- Sliding body of a disc brake caliper: it holds the piston and pulls the outer pad onto the disc.
- Datum: y = 0 at the milled back face, toward the wheel; x = z = 0 on the piston axis.
- Piston 31.66 mm, 36.35 mm long, fitted from the wheel side. Square seal 3 mm, 36.8 mm outside. Wiper 1.6 mm wide, 35.2 mm outside.
- Pad backs at y = 57.35 and 79.74. Disc radius 90, centre z = -78.5.
- Bracket at y = 49 to 55.35 with new pads. The body slides through its notch: 47.5 mm wide with a round foot at z = -23.75, 64 mm wide above z = 13.
- Boots at x = ±42.5, z = 18.75: 12 mm bush and 14 mm bead, y = 12 to 36.
- Pad spring's hat, 9 x 12.6 mm, rises to z = 24 near y = 73.
- Banjo bolt M10 x 1.25. Bleeder 1/4-28 at the bore's highest point, toward -x and 10° toward +z.
- 10.3 MPa, 8.16 kN of clamp; no permanent set.
- Brake fluid, mud, salt.
- 30,000 a year.

Clamp force bends the bridge with about 8.16 kN × 27 mm = 220 N m. A356 cast in a gravity die can be treated to T6, which it needs: I estimate 155 MPa at the corners of the pad gap, against a yield of at least 165 MPa. Those corners have 4.76 mm radii. A hump to z = 41.5 makes good the metal lost to the spring's window.

The die parts flat at z = 18.75, through both ears, and the walls are drafted from there. An arch about 34 mm wide splits the fingers, so boring tools and piston pass through.

The 31.75 mm bore leaves the piston 0.09 mm of play before it is anodised. The seal groove is 36.8 mm across and 4.2 mm wide, so the seal is squeezed by 14%. A 0.5 mm chamfer on its pad side lets the seal bend and draw the piston back.

The pad gap clears the disc's rim by 6.5 mm. Back face, ports, bore, pad gap and ear seats are machined.

The part in FreeCAD (millimetres):

```python
"""Body."""

import FreeCAD as App
import Part
from FreeCAD import Vector
from math import cos, radians, sin, sqrt, tan

DISC_R, DISC_T, DISC_Z = 90, 6.35, -78.5  # radius, thickness and centre
PAD_GAP = DISC_T + 0.2  # with running clearance
PIN_X, PIN_Z = 42.5, 18.75  # the casting parts at PIN_Z
EAR_R, EAR_FRONT, EAR_ROUND = 14.25, 12, 1.5
EAR_BORE, EAR_SEAT, EAR_BACK, EAR_SPOT_D = 12, 36, 37.5, 20.5
BEAD_D = 14
BEAD_T = 2.5
BRACKET_Y = 49
BRACKET_T = 6.35
PLATE_T = 3.42
LINING_T = 4.5
PAD_PLAY = 2  # between bracket and inner pad, for the scatter of the disc's place
TONGUE_W = 5
TONGUE_PLAY = 0.8
BRACKET_BACK = BRACKET_Y + BRACKET_T
INNER_PAD = BRACKET_BACK + PAD_PLAY
FINGER_FACE = INNER_PAD + 2 * (PLATE_T + LINING_T) + PAD_GAP
BORE, BORE_FLOOR, MOUTH = 31.75, 19, 55
SEAL_Y = MOUTH - 5.5
SEAL_GROOVE_D = 36.8
SEAL_GROOVE_W = 4.2
ROLL_BACK = 0.5
WIPER_Y = MOUTH - 1.5
WIPER_GROOVE_D = 35.2
WIPER_GROOVE_W = 2.2
DRAFT, BACK_DRAFT, FINGER_DRAFT, STOCK = 2, 4, 10, 1.5
ROUND, BLEND, ROOT = 2, 2.5, 3.5
HOUSING_R, CROWN, CROWN_R, FLAT_TOP, STEP_Y = 22, 37, 15.5, 23, 6
VEE = [(0, -16, 8), (11.5, -4.5, 15), (19.5, -1, 5), (25, 20)]  # right half of the raised boss: x, z, radius
WEB_Y, WEB_LOW, WEB_HIGH, WING_Y, WING_HALF, HAUNCH_X = 15, 11.5, 22.5, 22, 14, 28
EJECTOR_D, EJECTOR_X, EJECTOR_Y, EJECTOR_H, SEAM = 10, 34, 30, 1, 0.3
CROWN_PAD_D, CROWN_PAD_H, CROWN_PAD = 6.5, 0.7, (7, 19)
VENT_RIBS, VENT_X, VENT_PITCH, VENT_L = 8, 13, 0.8, 6
BRIDGE_X, BRIDGE_Y, SHOULDER, GAP_R, GAP_ROUND = 30, 30, 31, DISC_R + 6.5, 4.76
BRIDGE_Y = BRACKET_Y if BRIDGE_Y > BRACKET_Y else BRIDGE_Y
HUMP_W, HUMP_L, HUMP_FOOT, HUMP_TOP, HUMP_SLOPE = 44, 46, 28, 41.5, 25  # stiffens the bridge round its window
LENGTH, FINGER_TIP, ARCH_R = FINGER_FACE + 20, -14, 17  # the arch lets the boring tools through
WINDOW_W, WINDOW_L, WINDOW_Y = 12.25, 17.25, FINGER_FACE - PLATE_T - TONGUE_PLAY - TONGUE_W / 2  # holds the pad spring
INLET_Z, SPOT_D, SPOT_DEPTH = 11.7, 20.5, 0.8
INLET_THREAD = 10
INLET_TAPPED = 14.5
INLET_DRILL = 8.8
INLET_DRILLED = 16.5
LEAD_D, LEAD_DEPTH, FEED_D = 10.2, 2.4, 5.5
MARK_D, MARK_Z, MARK_XS = 3.6, 19, (-17.5, -12.5)
BLEED_X, BLEED_Z, BLEED_SINK = -14.8, 2.7, 7.5  # the top of the bore, as the caliper is mounted
BLEED_THREAD = 6.35
BLEED_TAPPED = 12
BLEED_DRILL = 5.5
BLEED_DRILLED = 14.5
BLEED_HOLE = 2
POINT = tan(radians(31))  # depth of a 118 degree drill point for each mm of radius
X, Y, Z = Vector(1, 0, 0), Vector(0, 1, 0), Vector(0, 0, 1)


def lean(z, angle=DRAFT):
    """How far a drafted face has fallen back from the parting at height z."""
    return abs(z - PIN_Z) * tan(radians(angle))


def both_sides(half):
    """Corners of a symmetric outline, from those of its right half."""
    return half + [(-u, *rest) for u, *rest in reversed(half) if u]


def outline(corners, origin, right, up):
    """A face through corners (u, v) or (u, v, radius)."""
    points = [origin + right * corner[0] + up * corner[1] for corner in corners]
    bends = []
    for corner, last, point, following in zip(corners, points[-1:] + points[:-1], points, points[1:] + points[:1]):
        radius = corner[2] if len(corner) > 2 else 0
        back, ahead = (last - point).normalize(), (following - point).normalize()
        half = back.getAngle(ahead) / 2
        setback = radius / tan(half)
        middle = point + (back + ahead).normalize() * (radius / sin(half) - radius)
        bends.append((radius, point + back * setback, middle, point + ahead * setback))
    edges = []
    for (radius, start, middle, end), following in zip(bends, bends[1:] + bends[:1]):
        if radius:
            edges.append(Part.Arc(start, middle, end).toShape())
        edges.append(Part.LineSegment(end, following[1]).toShape())
    return Part.Face(Part.Wire(edges))


def prism(corners, start, end):
    """An outline across the piston, drawn out from start to end."""
    return outline(corners, Y * start, X, Z).extrude(Y * (end - start))


def bored(corners, x=0, z=0):
    """The room of a round hole through corners (radius, y), about an axis parallel to the piston."""
    origin = Vector(x, 0, z)
    return outline(corners, origin, X, Y).revolve(origin, Y, 360)


def tapered(width, length, radius, base, height, taper):
    """A rounded rectangle centred on base, drawn out along z and narrowed by the taper."""
    wires = []
    for rise in (0, height):
        inset = abs(rise) * tan(radians(taper))
        u, v, r = width / 2 - inset, length / 2 - inset, radius - inset
        wires.append(outline([(-u, -v, r), (u, -v, r), (u, v, r), (-u, v, r)], base + Z * rise, X, Y).OuterWire)
    return Part.makeLoft(wires, True, True)


def cone(d, depth, small_d):
    """Corners of a drill's point, from diameter d at that depth down to a smaller hole."""
    return [(d / 2, depth), (small_d / 2, depth + (d - small_d) / 2 * POINT)]


def lengthwise(part):
    """The straight edges parallel to the piston."""
    return [e for e in part.Edges if e.BoundBox.XLength < 0.01 and e.BoundBox.ZLength < 0.01]


def new_edges(part, *before):
    """The edges of a part that none of the bodies it was made from had."""
    old = Part.makeCompound([edge for body in before for edge in body.Edges if not edge.Degenerated])

    def inside(e):
        """A point within the edge."""
        return Part.Vertex(e.valueAt(0.6 * e.FirstParameter + 0.4 * e.LastParameter))

    return [e for e in part.Edges if old.distToShape(inside(e))[0] > 1e-3]


def side_view():
    """The housing seen from the side: drafted back with its V-shaped boss, sloping crown, tapering fingers."""
    back, low, high, knuckle = lean(0, BACK_DRAFT), -HOUSING_R - 3, CROWN + 2, SHOULDER - 6
    half_width = BRIDGE_X + 5
    part = outline([(-back, PIN_Z, 10), (lean(low, BACK_DRAFT) - back, low), (LENGTH - lean(low, FINGER_DRAFT), low), (LENGTH, PIN_Z, 20),
                    (LENGTH - lean(knuckle), knuckle, 8), (LENGTH - 16, high), (high - FLAT_TOP, high), (-1.1, FLAT_TOP - 1.1, BLEND)],
                   X * -half_width, Y, Z).extrude(X * (2 * half_width))
    normal = Vector(0, -cos(radians(DRAFT)), -sin(radians(DRAFT)))
    up = Vector(0, -sin(radians(DRAFT)), cos(radians(DRAFT)))
    part = part.cut(outline(both_sides([*VEE, (40, 20), (40, -30)]), Y * STEP_Y, X, up).extrude(normal * 10))
    edges = [
        e for e in part.Edges
        if abs(e.CenterOfMass.x) < BRIDGE_X and e.CenterOfMass.y < EAR_FRONT and abs(e.CenterOfMass.z) < 15
        and e.BoundBox.YLength < 2
    ]
    return part.makeFillet(BLEND, edges)


def housing():
    """Cylinder, bridge and fingers: three outlines in a row, trimmed to the side view."""
    side = HOUSING_R + lean(0, 1)
    barrel = both_sides([(side - lean(-HOUSING_R, 1), -HOUSING_R, HOUSING_R - 0.5), (side, PIN_Z, 30), (side - lean(CROWN, 1), CROWN, CROWN_R)])
    shoulders = both_sides([(BRIDGE_X - lean(FINGER_TIP), FINGER_TIP, 5), (BRIDGE_X, PIN_Z, 20), (BRIDGE_X - lean(SHOULDER), SHOULDER, 4)])
    arch = both_sides([(ARCH_R + 0.6, -HOUSING_R - 1), (ARCH_R - 0.6, ARCH_R, ARCH_R - 0.2)])

    def shouldered(start, end):
        """The barrel between its shoulders."""
        part = prism(shoulders, start, end).fuse(prism(barrel, start, end)).removeSplitter()
        roots = [e for e in lengthwise(part) if abs(e.CenterOfMass.z - SHOULDER) < 0.01 and abs(e.CenterOfMass.x) < side]
        return part.makeFillet(ROOT, roots)

    def is_wall(face):
        """Whether a face runs parallel to the piston."""
        u0, u1, v0, v1 = face.ParameterRange
        return abs(face.normalAt((u0 + u1) / 2, (v0 + v1) / 2).y) < 1e-6

    bridge_end, finger_end = MOUTH + 5, LENGTH + 5
    bridge = shouldered(BRIDGE_Y, bridge_end)
    bridge = bridge.cut(Part.makeCylinder(GAP_R - STOCK - 0.5, bridge_end - BRIDGE_Y + 2, Vector(0, BRIDGE_Y - 1, DISC_Z), Y))
    bridge = bridge.fuse(prism(barrel, BRIDGE_Y, bridge_end)).removeSplitter()
    bridge = bridge.makeFillet(3, [e for e in lengthwise(bridge) if 5 < e.CenterOfMass.z < PIN_Z - 3])
    fingers = shouldered(bridge_end, finger_end).cut(prism(arch, bridge_end - 1, finger_end + 1))
    tips = [e for e in lengthwise(fingers) if abs(e.CenterOfMass.z - FINGER_TIP) < 0.01 and abs(e.CenterOfMass.x) < ARCH_R + 1]
    fingers = fingers.makeFillet(ROOT, tips)
    part = prism(barrel, -5, BRIDGE_Y).fuse(bridge).removeSplitter().fuse(fingers).removeSplitter()
    part = part.common(side_view())
    walls = Part.makeCompound([f for f in part.Faces if is_wall(f)])
    return part.makeFillet(ROUND, [e for e in walls.Edges if e.BoundBox.YMax < WING_Y or e.BoundBox.YMin > FINGER_FACE - 5])


def wing():
    """The left ear and the ribbed beam that ties it to the cylinder."""
    low, high = PIN_Z - WING_HALF, PIN_Z + WING_HALF
    under, over, buried = -12, PIN_Z + 20, -16
    drafted = outline(  # front and back of the ear
        [(EAR_FRONT, PIN_Z, 20), (EAR_FRONT + lean(under), under), (EAR_BACK - lean(under), under),
         (EAR_BACK, PIN_Z, 20), (EAR_BACK - lean(over), over), (EAR_FRONT + lean(over), over)],
        X * (-PIN_X - 20), Y, Z).extrude(X * (2 * (PIN_X + 20)))
    part = outline(
        [(WEB_Y, PIN_Z, 20), (WEB_Y + lean(WEB_LOW), WEB_LOW, ROUND), (WING_Y, WEB_LOW, ROOT), (WING_Y + lean(under), under), (MOUTH, under),
         (MOUTH, high), (WING_Y + lean(high), high, BLEND), (WING_Y, WEB_HIGH, ROOT), (WEB_Y + lean(WEB_HIGH), WEB_HIGH, ROUND)],
        Vector(0, 0, 0), Y, Z).extrude(X * -PIN_X)
    # the underside sweeps down into the cylinder
    part = part.common(prism([(-PIN_X, over), (-PIN_X, low), (-HAUNCH_X, low, 6), (buried, -9), (buried, over)], 0, MOUTH))
    edges = [e for e in part.Edges if e.CenterOfMass.y < WING_Y + 2 and e.CenterOfMass.z < low + 0.1 and e.BoundBox.XLength > 1]
    part = part.makeFillet(BLEND, edges)
    ear = Part.makeCylinder(EAR_R, MOUTH, Vector(-PIN_X, 0, PIN_Z), Y)
    eared = part.fuse(ear).removeSplitter()
    eared = eared.makeFillet(BLEND, [e for e in new_edges(eared, part, ear) if e.CenterOfMass.y < MOUTH - 1])
    trimmed = eared.common(drafted)
    return trimmed.makeFillet(EAR_ROUND, [e for e in new_edges(trimmed, eared, drafted) if e.CenterOfMass.x < buried - 0.1])


def casting():
    """The body as it leaves the mould: its left half, mirrored."""
    inner, outer, slope = GAP_R / 2, GAP_R - STOCK, GAP_R / 2 * tan(radians(DRAFT))
    body = housing().cut(
        bored([(inner, MOUTH + STOCK), (outer, MOUTH + STOCK + slope, ROUND), (outer, FINGER_FACE - STOCK - slope, ROUND), (inner, FINGER_FACE - STOCK)],
              z=DISC_Z))  # gap for the pads
    beam = wing()
    part = body.fuse(beam)
    part = part.makeFillet(BLEND, new_edges(part, body, beam))
    for direction in (Z, -Z):  # ejector pads above and below the wing
        part = part.fuse(Part.makeCone(EJECTOR_D / 2 + lean(PIN_Z + WING_HALF), EJECTOR_D / 2 - lean(PIN_Z + EJECTOR_H),
                                       WING_HALF + EJECTOR_H, Vector(-EJECTOR_X, EJECTOR_Y, PIN_Z), direction))
    # parting line on ear and web
    left, right, front, web = -PIN_X - EAR_R - SEAM, -PIN_X + EAR_R + SEAM, EAR_FRONT - SEAM, WEB_Y - SEAM
    part = part.fuse(
        outline([(left, EAR_BACK - EAR_ROUND), (left, front, EAR_ROUND + SEAM), (right, front, EAR_ROUND + SEAM),
                 (right + 0.5, web, 1.4), (0, web), (0, EAR_BACK - EAR_ROUND)],
                Z * (PIN_Z - SEAM), X, Y).extrude(Z * (2 * SEAM)))
    for x in (VENT_X + n * VENT_PITCH for n in range(VENT_RIBS)):  # comb of vent ribs behind the slope of the crown
        z = CROWN - CROWN_R + sqrt(CROWN_R ** 2 - (x - HOUSING_R + CROWN_R) ** 2)
        part = part.fuse(Part.makeBox(VENT_PITCH / 2, VENT_L, 2, Vector(-x - VENT_PITCH / 4, z - FLAT_TOP + 0.5, z + SEAM - 2)))
    part = part.cut(Part.makeBox(100, 400, 400, Vector(0, -200, -200)))
    part = part.fuse(part.mirror(Vector(0, 0, 0), X)).removeSplitter()
    part = part.fuse(  # ejector pad on the crown
        Part.makeCone(CROWN_PAD_D / 2 + 3 * tan(radians(DRAFT)), CROWN_PAD_D / 2, 3, Vector(*CROWN_PAD, CROWN + CROWN_PAD_H - 3)))
    # hump on the bridge
    hump = tapered(HUMP_W, HUMP_L, 12, Vector(0, WINDOW_Y - 2, HUMP_FOOT), HUMP_TOP - HUMP_FOOT, HUMP_SLOPE)
    humped = part.fuse(hump)
    rims = new_edges(humped, part, hump) + [e for e in humped.Edges if e.CenterOfMass.z > HUMP_TOP - 1e-3]
    part = humped.makeFillet(BLEND, rims)
    window = tapered(WINDOW_W, WINDOW_L, 3, Vector(0, WINDOW_Y, HUMP_TOP), -SHOULDER, DRAFT)
    return part.cut(window)


r, seal, wiper, through = BORE / 2, SEAL_GROOVE_D / 2, WIPER_GROOVE_D / 2, BORE_FLOOR + 1
pad_gap = [(0, MOUTH), (GAP_R, MOUTH, GAP_ROUND), (GAP_R, FINGER_FACE, GAP_ROUND), (0, FINGER_FACE)]  # the clamp force pulls on both corners
cylinder = [(0, BORE_FLOOR), (r, BORE_FLOOR),  # with two grooves; the seal bends into the chamfer and draws the piston back
            (r, SEAL_Y - SEAL_GROOVE_W), (seal, SEAL_Y - SEAL_GROOVE_W), (seal, SEAL_Y), (r + ROLL_BACK, SEAL_Y), (r, SEAL_Y + ROLL_BACK),
            (r, WIPER_Y - WIPER_GROOVE_W), (wiper, WIPER_Y - WIPER_GROOVE_W), (wiper, WIPER_Y), (r, WIPER_Y), (r, MOUTH + GAP_ROUND), (0, MOUTH + GAP_ROUND)]
inlet = [(0, -1), (SPOT_D / 2, -1), (SPOT_D / 2, SPOT_DEPTH), (LEAD_D / 2, SPOT_DEPTH), (LEAD_D / 2, LEAD_DEPTH), (INLET_THREAD / 2, LEAD_DEPTH),
         (INLET_THREAD / 2, INLET_TAPPED), (INLET_DRILL / 2, INLET_TAPPED), *cone(INLET_DRILL, INLET_DRILLED, FEED_D), (FEED_D / 2, through), (0, through)]
bleed_port = [(0, -1), (BLEED_SINK / 2, -1), *cone(BLEED_SINK, 0, BLEED_THREAD), (BLEED_THREAD / 2, BLEED_TAPPED), (BLEED_DRILL / 2, BLEED_TAPPED),
              *cone(BLEED_DRILL, BLEED_DRILLED, BLEED_HOLE), *cone(BLEED_HOLE, through, 0)]
mark = [(0, -1), (MARK_D / 2, -1), *cone(MARK_D, 0, 0)]
boot_seat = [(0, 0), (BEAD_D / 2, 0), (BEAD_D / 2, EAR_FRONT + BEAD_T), (EAR_BORE / 2, EAR_FRONT + BEAD_T), (EAR_BORE / 2, EAR_SEAT),
             (EAR_SPOT_D / 2, EAR_SEAT), (EAR_SPOT_D / 2, MOUTH), (0, MOUTH)]
part = casting()
part = part.cut(Part.makeBox(400, 10, 400, Vector(-200, -10, -200)))  # milled back face
part = part.cut(bored(pad_gap, z=DISC_Z))
part = part.cut(bored(cylinder))
part = part.cut(bored(inlet, z=INLET_Z))
part = part.cut(bored(bleed_port, BLEED_X, BLEED_Z))
for x in MARK_XS:
    part = part.cut(bored(mark, x, MARK_Z))
for x in (-PIN_X, PIN_X):
    part = part.cut(bored(boot_seat, x, PIN_Z))

result = part
Part.show(result)
```
